- Lever in a snap-over disconnect switch. It turns 64° with the handle's shaft, loads a toggle spring and drives the crossbar that carries the blades.
- Shaft (its axis is the datum): 12 mm, with two flats 9 mm apart over 5 mm of its length, parallel to the line through both pins. Torque up to 3.5 N m.
- Toggle pin: 6 mm tail, 24 mm from the axis; spring load 220 N.
- Drive pin: 6 mm spring pin, 32 mm from the axis on the opposite side. On opening, the crossbar takes a blow of about 0.4 kN from it, 6.5 mm behind the crank's mid-plane.
- Moulded stops meet one flank, 6 mm off the line through the pins and 11 to 23 mm from the axis: on the toggle side at "on", on the drive side 5° beyond "off".
- Room along the shaft: 5.5 mm between two bearings.
- Dry cabinet, 40 °C. 3,000 a year.

A blow of 0.4 kN has to pass through a lever that gets only 5.5 mm between its bearings. I make it a flat plate of S355, 5 mm thick. At 3,000 a year the plain outline is laser cut, without a die.

- **Thickness:** the drive pin is struck 6.5 mm off the mid-plane, so it tilts in its hole. The edge pressure is 400/(6 × 5) + 400 × 6.5/(6 × 5²/6) ≈ 117 MPa. In a 3 mm plate the same sum gives about 310 MPa, close to the steel's yield.
- **Arms:** 12 mm wide, so their flanks meet the stops. The drive arm bends most at the hub's edge, 24 mm from the pin: 400 × 24/(5 × 12²/6) = 80 MPa.
- **Hub:** 20 mm across, which leaves 5.5 mm of steel outside each flat.
- **Holes:** the shaft's hole is broached 0.04 mm tight, so the crank has no play when the load reverses. Both pin holes are drilled to size.

Zinc plating keeps off rust.

The model, in FreeCAD:

```python
"""Crank. One arm drives the crossbar, the other loads the toggle spring"""

import FreeCAD as App
import Part
from FreeCAD import Vector
from math import sqrt

PRESS = 0.04
SLIP = 0.1  # play of the toggle pin's tail in its hole, until it is riveted over
RIVET_TAIL = 6
CRANK_R = 32
CRANK_HUB_R = 10
TOGGLE_R = 24
CRANK_Z = (12, 17)
CRANK_HALF = 6
DRIVE_PIN_D = 6
SHAFT_D = 12
SHAFT_FLATS = 9


def bar(x, half, bulge, z):
    """Bar with flat sides from x[0] to x[1] and ends that bulge out in arcs."""
    a = Vector(x[0], -half, z[0])
    b = Vector(x[1], -half, z[0])
    c = Vector(x[1], half, z[0])
    d = Vector(x[0], half, z[0])
    wire = Part.Wire([
        Part.LineSegment(a, b).toShape(),
        Part.Arc(b, Vector(x[1] + bulge, 0, z[0]), c).toShape(),
        Part.LineSegment(c, d).toShape(),
        Part.Arc(d, Vector(x[0] - bulge, 0, z[0]), a).toShape(),
    ])
    return Part.Face(wire).extrude(Vector(0, 0, z[1] - z[0]))


def boss(x, d, z):
    """Round pad of diameter d at z[0]."""
    return Part.makeCylinder(d / 2, z[1] - z[0], Vector(x, 0, z[0]))


plan = bar((-CRANK_R, TOGGLE_R), CRANK_HALF, CRANK_HALF, CRANK_Z)
part = plan.fuse(boss(0, 2 * CRANK_HUB_R, CRANK_Z)).removeSplitter()

seat_r = (SHAFT_D - PRESS) / 2
seat_half = (SHAFT_FLATS - PRESS) / 2
seat_x = sqrt(seat_r**2 - seat_half**2)
part = part.cut(bar((-seat_x, seat_x), seat_half, seat_r - seat_x, CRANK_Z))
part = part.cut(boss(-CRANK_R, DRIVE_PIN_D, CRANK_Z))
part = part.cut(boss(TOGGLE_R, RIVET_TAIL + SLIP, CRANK_Z))

result = part
Part.show(result)
```
